- Carries the four air-driven fingers of a robot gripper and shares the air among them.
- Datum: centre of the rear face.
- Post behind: pilot 9.88 mm, 1.5 mm long, with a 4 mm air hole; an O-ring, 7 mm bore and 1.5 mm cord, seals on the pilot's end. Four M3 threads on a 16 mm circle, at 45, 135, 225 and 315°.
- Finger blocks in front, centred 60.5 mm out at 0, 90, 180 and 270°. Each foot is 25 mm radially by 42 mm across, with two M3 threads 35 mm apart across. Their screws come from behind.
- Each finger's hollow rubber root presses on the plate in the middle of its block and seals there.
- Air at 1 bar, or vacuum. Finger force 6 N, 91 mm in front of the plate. Tea splashes.
- 800 a year.

Four hoses would hang where tea is poured, so the plate is also the manifold. It is milled from 6061 plate as a cross, 146 mm over the arms. Each arm is 42 mm wide to support a whole block.

From each arm's end a 6 mm gallery runs to the centre and is closed by an M7 plug. A 6 mm hole in the middle feeds all four, and a 3 mm hole opens under each finger. The galleries set the thickness: at 13 mm, with their axes 7.5 mm from the rear, 2.5 mm stays in front, or 2 mm at the plugs' threads. Behind, 1.8 mm stays under the post's recess, which is 2.7 mm deep for pilot and O-ring.

The post's screws lie between the galleries and clear them by about 1 mm, so the long drilling is done in a jig. The front face stays flat for the rubber roots. Black anodising protects it from tea.

The model, in build123d:

```python
"""Cross plate."""

import math
from types import SimpleNamespace
from build123d import *

PITCH = {1.6: 0.35, 2: 0.4, 3: 0.5, 4: 0.7, 5: 0.8, 6: 1, 7: 1, 8: 1.25}
CLEAR = {1.6: 1.8, 2: 2.4, 3: 3.4, 5: 5.5, 6: 6.6}
DRILL_POINT = 118
LEAD = 0.5  # through holes are cut so far past the front face
HEAD_ROOM = 6
AIR_D = 3
AIR_SEAL_DEEP = 1.2
POST_PCD = 16
POST_PILOT_D = 10
PILOT_L = 1.5
CROSS_R, CROSS_T, CROSS_ROUND, CROSS_CHAMFER, ARM_W, CORNER = 73, 13, 9, 2.5, 42, 3
GALLERY_Z, GALLERY_DEEP, PLUG_THREAD, PLUG_L = 7.5, 70.5, 7, 5
CROSSING_D = 6
BLOCK_T = 25
BLOCK_SCREW_SPAN = 35
BLOCK_SCREW_SUNK = 2.4
BLOCK_R = CROSS_R - BLOCK_T / 2


def polar(r, angle):
    return r * math.cos(math.radians(angle)), r * math.sin(math.radians(angle))


def circle_of(d, count, first=None):
    """Points of a bolt circle; the first lies half a step round unless it is given."""
    return [polar(d / 2, (180 / count if first is None else first) + k * 360 / count) for k in range(count)]


def pair(span):
    return [Pos(0, side * span / 2, 0) for side in (-1, 1)]


def radial(r, angle, z):
    """A place on the end of an arm, with its z pointing outward."""
    return Rot(0, 0, angle) * Pos(r, 0, z) * Rot(0, 90, 0)


def half_section(points, rounds=()):
    """A closed outline of (r, z) points; a third number is the radius of the arc that ends there, positive clockwise.
    rounds: (index of a point, fillet radius)."""
    with BuildSketch(Plane.XZ, mode=Mode.PRIVATE) as outline:
        with BuildLine():
            for start, end in zip(points, [*points[1:], points[0]]):
                if len(end) == 3:
                    RadiusArc(start[:2], end[:2], end[2])
                else:
                    Line(start[:2], end)
        make_face()
        for index, radius in rounds:
            fillet(outline.vertices().sort_by_distance((*points[index][:2], 0))[0], radius)
    return outline.sketch


def hole(at, d, depth, **more):
    """A hole that goes in along the -z of its place; depth is that of the full diameter."""
    return SimpleNamespace(**{"at": at, "d": d, "depth": depth, "tap": 0, "flat": False, "reamed": False, **more})


def tapped(at, size, thread, pitch=None, depth=None):
    pitch = pitch or PITCH[size]
    return hole(at, round(size - pitch, 2), depth or thread + 1.6 * pitch, tap=size, thread=thread, pitch=pitch)


def cut_holes(holes):
    for h in holes:
        point = 0 if h.flat else h.d / 2 / math.tan(math.radians(DRILL_POINT / 2))
        mouth = [(h.tap / 2, 0), (h.tap / 2, -h.thread), (h.d / 2, -h.thread)] if h.tap else [(h.d / 2, 0)]
        section = half_section([(0, 0), *mouth, (h.d / 2, -h.depth), (0, -h.depth - point)])
        revolve(h.at * section, h.at.z_axis, mode=Mode.SUBTRACT)


BACKWARD = Rot(180, 0, 0)
POST_SCREWS = circle_of(POST_PCD, 4)
ARMS = [Rot(0, 0, 90 * k) * Pos(BLOCK_R, 0, 0) for k in range(4)]


def cross_outline():
    with BuildSketch(mode=Mode.PRIVATE) as outline:
        RectangleRounded(2 * CROSS_R, ARM_W, CORNER)
        RectangleRounded(ARM_W, 2 * CROSS_R, CORNER)
        fillet(outline.vertices().sort_by_distance((0, 0, 0))[:4], CROSS_ROUND)
    return outline.sketch


def cross_holes():
    """From the rear, from the front, and the air galleries from the ends of the arms."""
    screws = [arm * at * BACKWARD for arm in ARMS for at in pair(BLOCK_SCREW_SPAN)]
    return ([hole(BACKWARD, POST_PILOT_D, PILOT_L + AIR_SEAL_DEEP, flat=True), *(hole(at, HEAD_ROOM, BLOCK_SCREW_SUNK, flat=True) for at in screws),
             *(hole(at, CLEAR[3], CROSS_T + LEAD) for at in screws + [Pos(x, y, 0) * BACKWARD for x, y in POST_SCREWS]),
             hole(BACKWARD, CROSSING_D, GALLERY_Z + 1.5)],
            [hole(arm * Pos(0, 0, CROSS_T), AIR_D, CROSS_T - GALLERY_Z) for arm in ARMS],
            [tapped(radial(CROSS_R, 90 * k, GALLERY_Z), PLUG_THREAD, PLUG_L + 2, depth=GALLERY_DEEP) for k in range(4)])


with BuildPart() as part:
    extrude(cross_outline(), CROSS_T)
    chamfer(part.edges().group_by(Axis.Z)[0], CROSS_CHAMFER)
    for holes in cross_holes():
        cut_holes(holes)

result = part.part
```
